The index finger of a robotic hand needs a fixed seat on its drive housing, 2,000 a year, which carries the knuckle and stops the drive's slider when the finger is straight. From the knuckle axis (y to the palm, z to the fingertip), the housing's back is the plane y = 0, with M2 threads at x = ±5.25, z = −21.5, and its top has a flat at z = −11 from y = 1.6 to 3; behind it there is room 15.8 mm wide and 3.8 mm deep, down to z = −27. A 3 mm pin turns in two bushes, 4.5 mm outside with 0.5 mm flanges, between finger cheeks 7.4 mm apart that also hold a 0.4 mm washer, and a link 2 mm thick swings on a 2 mm pin at (4.03, −4.17). A knock loads link and stop with about 740 N each, the stop from below at z = −11, where the slider, 6.94 mm round, comes up centred on y = 6.

Two 740 N loads meet in a piece only 15 mm wide, so I mill it from 7075-T6; outline, bore and slot come from one set-up and stay in line.

Cheeks, flanges and washer leave 7.4 − 1 − 0.4 = 6 mm for the knuckle's width. A 2.2 mm slot in it takes the link, between cheeks of 1.9 mm. The link's pin then presses on them with 740 / (2 × 1.9 × 2) = 97 MPa, which this alloy bears. The pin's hole is 1.98 mm, a press fit.

A sole, 6 mm wide and out to y = 7.5, stands on the housing's flat and reaches over the slider, so the stop load goes straight into the seat.

Below the knuckle the piece widens to a 15 mm tab, 3 mm thick, behind the housing. Two countersunk screws hold it there. A 1.6 mm radius eases the corner between tab and sole.

CAD program (CadQuery, mm):

```python
"""Index knuckle seat."""

import math
import cadquery as cq

FRAME_T = 3
ANCHOR, INDEX_ANCHOR = (6.4, -42), (5.8, -46)  # fixed pin of the coupling link; the index curls less, to pass the thumb's root
FORK_W, FORK_GAP = 6, 2.2
LUG_R = 4
EYE_R = 2.2
TAB_H, TAB_TOP, SEAT_SLOT_Z, SEAT_TOE, SEAT_ROOT_R = 15, -8.5, -7, 7.5, 1.6  # of the knuckle seat
DRIVE_W = 15
DRIVE_FOOT = 7
GUIDE_L = 31.5
DRIVE_TOP = -11
SEAT_SCREWS = ((-5.25, 28), (5.25, 28))
BUSH = (3, 4.5, 2, 7.5, 0.5)  # bore, seat, length, flange, flange thickness
PIN_D = 2
PRESS = 0.02
LEAD_IN = 0.3
PIN_LEAD_IN = 0.15
SINK_RUN = 4  # the cone that cuts a chamfer is this many times as long as the chamfer is deep, to run out past the cheek


def polar(radius, degrees, centre=(0, 0)):
    return centre[0] + radius * math.cos(math.radians(degrees)), centre[1] + radius * math.sin(math.radians(degrees))


def belt(*wheels):
    """The outline that runs anticlockwise round circles (u, v, radius); 0 is a corner, a negative radius a hollow."""
    ends = []
    for a, b in zip(wheels, wheels[1:] + wheels[:1]):
        way = math.degrees(math.atan2(b[1] - a[1], b[0] - a[0]) - math.acos((a[2] - b[2]) / math.dist(a[:2], b[:2])))
        ends.append((polar(a[2], way, a), polar(b[2], way, b)))
    path = cq.Workplane("YZ").moveTo(*ends[0][0])
    for (_, end), (onward, _) in zip(ends, ends[1:] + ends[:1]):
        path = path.lineTo(*end)
        if math.dist(onward, end) > 1e-6:
            path = path.tangentArcPoint(onward, relative=False)
    return path.close()


def cross_hole(centre, diameter, width, chamfer=LEAD_IN):
    """A hole along x through cheeks that are width across, with both mouths chamfered."""
    r, inner, out = diameter / 2, width / 2 - chamfer, SINK_RUN * chamfer
    return (
        cq.Workplane("XY", origin=(0, *centre))
        .polyline([(-inner - out, 0), (inner + out, 0), (inner + out, r + out), (inner, r), (-inner, r), (-inner - out, r + out)])
        .close()
        .revolve(360, (0, 0, 0), (1, 0, 0))
    )


def toward_back(y, z=0):
    """A workplane at y that looks to the back of the hand; its points are (x, z)."""
    return cq.Workplane("XZ", origin=(0, y, z))


DRIVE_Z = DRIVE_TOP - GUIDE_L - DRIVE_FOOT
ANCHOR_PIN = polar(*ANCHOR)
INDEX_ANCHOR_PIN = polar(*INDEX_ANCHOR)


def seat_side():
    """Hub, anchor lug, the tab behind the drive housing, and the sole that stands on the housing and stops the slider when the finger is straight."""
    foot, r = DRIVE_TOP - TAB_H, SEAT_ROOT_R
    return belt((0, 0, LUG_R), (-FRAME_T - 3.5, -8, -3.5), (-FRAME_T, foot, 0), (0, foot, 0), (r, DRIVE_TOP - r, -r), (SEAT_TOE, DRIVE_TOP, 0), (*ANCHOR_PIN, EYE_R + 0.1))


anchor = INDEX_ANCHOR_PIN

cheeks = cq.Workplane("XY", origin=(0, 0, TAB_TOP)).pushPoints([(side * (FORK_W / 2 + 5), 0) for side in (-1, 1)])
slot = cq.Workplane("XY", origin=(0, 0, SEAT_SLOT_Z)).box(FORK_GAP, 20, 20, centered=(True, True, False))

seat = (
    seat_side()
    .extrude(DRIVE_W / 2, both=True)
    .cut(cheeks.box(10, 20, 25, centered=(True, True, False)))
    .cut(cheeks.box(10, 12, 12, centered=(True, False, True)))
    .cut(slot)
    .cut(cross_hole((0, 0), BUSH[1], FORK_W))
    .cut(cross_hole(anchor, PIN_D - PRESS, FORK_W, PIN_LEAD_IN))
    .copyWorkplane(toward_back(-FRAME_T, DRIVE_Z))
    .pushPoints(SEAT_SCREWS)
    .cskHole(2.2, 3.8, 90, FRAME_T)
)

result = seat
```
